Each valve has two of these, one upright and one upside down above it, to press the "shut" and "open" switches: 6,000 a year.

Heights are from the carrier face that the cam sits on. The carrier has 60 V-shaped splines between radii of 8.3 and 8.9 mm, 2.3 mm high, round a 12 mm shaft. The second cam's carrier face is 25.3 mm above. A spring between the cams, 16.6 mm inside and 19 mm outside, presses on each at 5 mm height. The switch roller is 4.8 mm in diameter and 3.2 mm wide, centred at 2.5 mm. Left free, its near side stands 10.6 mm from the axis. It must be pushed at least 0.5 mm, and bottoms at 2.9 mm.

The signal should drop within 20 degrees of the valve leaving its end, and survive 5 degrees of overtravel. Fitters reset the cam by lifting it off its splines against the spring. The roller must not fall off the edge while they do.

The roller sets the profile. The low part has a radius of 10.5 mm, just clear of the free roller. The lobe's is 13.2 mm, which pushes the lever 2.6 mm, well past its minimum and short of its end. The lobe stays high for 30 degrees, with 17 degree ramps. Set with one end of that dwell under the roller, it starts to release the lever as the valve leaves and is down to 0.5 mm of push after about 15 degrees. The rest of the dwell covers overtravel. Turned over, the same cam serves the other end.

It is moulded in acetal, red so that it is easy to find, with draft on the edge and hub. The spline socket is 2.5 mm deep with 0.15 mm of play.

The hub, 16 mm across, centres the spring and is also the lift stop. It ends at 11.15 mm, so two hubs leave 25.3 − 22.3 = 3 mm between them. The splines clear at 2.3 mm, and the roller would leave the 5 mm thick edge only at 2.5 + 1.6 = 4.1 mm.

CAD program (CadQuery, mm):

```python
"""Trip cam. The lobe's dwell begins on x. Lifted off its carrier's splines against the spring, the cam can be set in steps of 6 degrees.
Its hub then meets the other cam's, while the roller is still on the lobe."""

from math import cos, radians, sin, tan
import cadquery as cq

SHAFT_R = 6
SPLINE_H = 2.5
SPLINES = 60
CAM_LIFT = 3
TRIP_R, LOBE_R, LOBE_DWELL, LOBE_RAMP, TRIP_T, SPRING_D, SPRING_WIRE = 10.5, 13.2, 30, 17, 5, 19, 1.2
SWITCH_T = 10.3
SPACER_H = 10
TRIP_RISE = SWITCH_T + SPACER_H


def post(radius, z0, z1, draft):
    """A round boss or hole from z0 to z1 that narrows by its draft."""
    height = abs(z1 - z0)
    return cq.Workplane(
        obj=cq.Solid.makeCone(
            radius,
            radius - height * tan(radians(draft)),
            height,
            pnt=cq.Vector(0, 0, z0),
            dir=cq.Vector(0, 0, z1 - z0),
        )
    )


def polar(radius, angle):
    return radius * cos(radians(angle)), radius * sin(radians(angle))


def splines(play):
    points = [polar(8.3 + play + 0.6 * (k % 2), 180 * k / SPLINES) for k in range(2 * SPLINES)]
    return cq.Workplane("XY").polyline(points).close()


top = (TRIP_T + TRIP_RISE - CAM_LIFT) / 2
cam = (
    cq.Workplane("XY")
    .moveTo(*polar(LOBE_R, 0))
    .threePointArc(polar(LOBE_R, LOBE_DWELL / 2), polar(LOBE_R, LOBE_DWELL))
    .lineTo(*polar(TRIP_R, LOBE_DWELL + LOBE_RAMP))
    .threePointArc(polar(TRIP_R, LOBE_DWELL / 2 + 180), polar(TRIP_R, -LOBE_RAMP))
    .close()
    .extrude(TRIP_T, taper=0.5)
    .union(post(SPRING_D / 2 - SPRING_WIRE - 0.3, TRIP_T, top, 1))
    .cut(splines(0.15).extrude(SPLINE_H))
    .cut(post(SHAFT_R + 0.22, top, SPLINE_H, 0.5))
)

result = cam
```
